- Front wall of the cable box on the rear of a robot's base. It closes the box toward the base and carries it.
- Datum: middle of the box's lower edge, on the base's upright face.
- The box's jacket, 160 wide and 268 high in 1.5 mm steel sheet, is joined to it all round and must be tight.
- The base's face is at least 250 wide up to height 118 and ends at 150. Its M8 threads are at ±112, heights 44 and 104.
- An earth screw M6 enters the base at +45, height 124.
- A cable tunnel, 150 wide, opens from below the datum to height 96. One M40 gland leads into it.
- Someone may pull on the cables with 500 N, 184 mm out.
- Wet cleaning and dust. 1,000 are needed a year.

Tightness decides the shape. The four mounting holes lie in ears outside the 160 mm jacket, so no mounting screw pierces the box. The ears widen the wall to 248 mm between heights 30 and 118 and taper back by 148, which keeps them on the base's face.

The wall is one flat laser-cut piece of DC01, which welds well to the thin jacket. At 3 mm it is twice as thick as the jacket, because it carries the whole box. A pull of 500 N at 184 mm gives 92 N m; over the 60 mm between the upper and lower screws, that is under 0.8 kN on each.

The gland's 40.5 mm hole is at height 54, in the middle, so its body stands inside the tunnel. A 6.6 mm hole lets the earth screw reach the base. This hole lies inside the jacket, and by itself it would let water that creeps between wall and base pass the screw into the box. So before the box is screwed on, a closed ring of elastic sealant, 20 mm across, is laid round the hole on the wall's back. It reaches from height 114 to 134, clear of the tunnel below and of the end of the base's face above, and the earth screw draws the wall onto it. Whenever the box has been off, a new ring is laid. The wall is painted after welding, with a spot 14 mm across masked round the earth hole on the box's inside, so that the earth screw's washer meets bare steel and earths the box too.

CAD program (CadQuery, mm):

```python
"""Junction box frame."""

import cadquery as cq


def corners(x, y, centre=(0, 0)):
    return tuple((centre[0] + i * x / 2, centre[1] + j * y / 2) for i, j in ((1, 1), (-1, 1), (-1, -1), (1, -1)))


CLEARANCE = {3: 3.4, 5: 5.5, 6: 6.6, 8: 9, 10: 11, 12: 13.5, 16: 17.5, 24: 26}

BOX_FACE_Z = 118
BOX_SCREWS = corners(224, 60, (0, 12))
BASE_EARTH = ((45, 62),)

BOX_FLOOR = 56
BOX_HEIGHT = 268
BOX_WIDTH = 160
BOX_THICK = 3
BOX_MOUNTS, BOX_EARTH = ([(y, z + BOX_FACE_Z - BOX_FLOOR) for y, z in points] for points in (BOX_SCREWS, BASE_EARTH))
GLAND = 40
GLAND_AT = (0, 54)
WALL_SIDE = (
    (BOX_WIDTH / 2, 0),
    (BOX_WIDTH / 2 + 44, 30),
    (BOX_WIDTH / 2 + 44, 118),
    (BOX_WIDTH / 2, 148),
    (BOX_WIDTH / 2, BOX_HEIGHT),
)
WALL_OUTLINE = (*WALL_SIDE, *((-y, z) for y, z in WALL_SIDE[::-1]))
WALL_CORNER = 6

# Painted after welding, but for a spot 14 across round the earth hole on the box's inside.
# On the wall's back, a closed ring of elastic sealant, 20 across, goes round that hole before the box is screwed on.
wall = (
    cq.Workplane("YZ")
    .polyline(WALL_OUTLINE)
    .close()
    .extrude(BOX_THICK)
    .edges("|X and (<Y or >Y)")
    .fillet(WALL_CORNER)
)

holes = (
    cq.Workplane("YZ")
    .pushPoints(BOX_MOUNTS)
    .circle(CLEARANCE[8] / 2)
    .pushPoints(BOX_EARTH)
    .circle(CLEARANCE[6] / 2)
    .pushPoints([GLAND_AT])
    .circle((GLAND + 0.5) / 2)
    .extrude(BOX_THICK)
)

result = wall.cut(holes)
```
